We need the rail that lane clips and divider feet snap onto and slide along, on a refrigerator's glass shelf. Two go in each rack: 100,000 a year.

Heights are from the glass, distances from the rail's centreline.
- The clips grip a bead 5 mm wide, between 5.2 and 7 mm high. Each clip has two barbs, 2 mm wide, that hook under one side of it only, reaching in to 2 mm from the centreline: the feet's on the outer side, the lane clips' on the inner.
- Their skirts stand on a surface 1.5 mm high, outside the bead and as far out as 6.5 mm. Each foot also has a blade that stands at the same height on the inner side, from 3.4 to 7.4 mm inward. Finger ends hang 1.9 mm above the glass.
- On the inner side, lane ends come down to 1.2 mm from 9.5 mm inward.
- Six feet, 22 mm wide, and five lane clips, 44 mm wide, share the rail. The outer feet stand up to 361 mm apart, centre to centre. The shelf is 440 mm wide.

Pulling a clip off takes up to 30 N. Expect cold, condensation and hand washing.

Everything that clips onto this part slides along it, so it is one constant section: extruded PVC, sawn to length. PVC stands the cold, the water and lukewarm washing.

The length is 400 mm. The outer feet need 361 + 22 = 383 mm, and the shelf allows 440.

A flat strip 1.5 mm thick gives the skirts their footing. It runs 11 mm outward, past the 6.5 mm that the clips cover, and only 6.5 mm inward, which carries 3 mm of each foot's blade and stays 3 mm clear of the lane ends.

The upright rib is 2 mm thick. Its faces lie 1 mm from the centreline, so barbs that reach in to 2 mm pass freely, and the bead overhangs by 1.5 mm on each side for them to hook under. A 30 N pull hangs on one edge of the bead, up to 2.5 mm from the centreline, so it bends the rib as well. Even if only the 4 mm of rib in line with the two barbs took it, that would be 30 × 2.5 / (4 × 2² / 6) = 28 MPa in bending and 30 / (4 × 2) = 4 MPa in tension. The sum, 32 MPa, is below the 45 MPa or so at which rigid PVC yields. Corners are rounded by 0.3 mm.

The part in OpenSCAD (millimetres):

```openscad
// Rail. Along x, the rib on y = 0, the wide flange toward -y.

$fn = 96;

rail_l = 400;
rail_w = 17.5;
rail_t = 1.5;
rail_r = 0.3;
rib_in = 11;
rib_t = 2;
rib_h = 7;
bead_w = 5;
bead_t = 1.8;

section = [
    [-rib_in, 0],
    [rail_w - rib_in, 0],
    [rail_w - rib_in, rail_t],
    [rib_t / 2, rail_t],
    [rib_t / 2, rib_h - bead_t],
    [bead_w / 2, rib_h - bead_t],
    [bead_w / 2, rib_h],
    [-bead_w / 2, rib_h],
    [-bead_w / 2, rib_h - bead_t],
    [-rib_t / 2, rib_h - bead_t],
    [-rib_t / 2, rail_t],
    [-rib_in, rail_t],
];

// Rounds the outer and the inner corners of a profile.
module fillet(r) {
    offset(r = -r)
        offset(r = 2 * r)
            offset(delta = -r)
                children();
}

module rail() {
    rotate([90, 0, 90])
        linear_extrude(height = rail_l, center = true)
            fillet(rail_r)
                polygon(section);
}

rail();
```
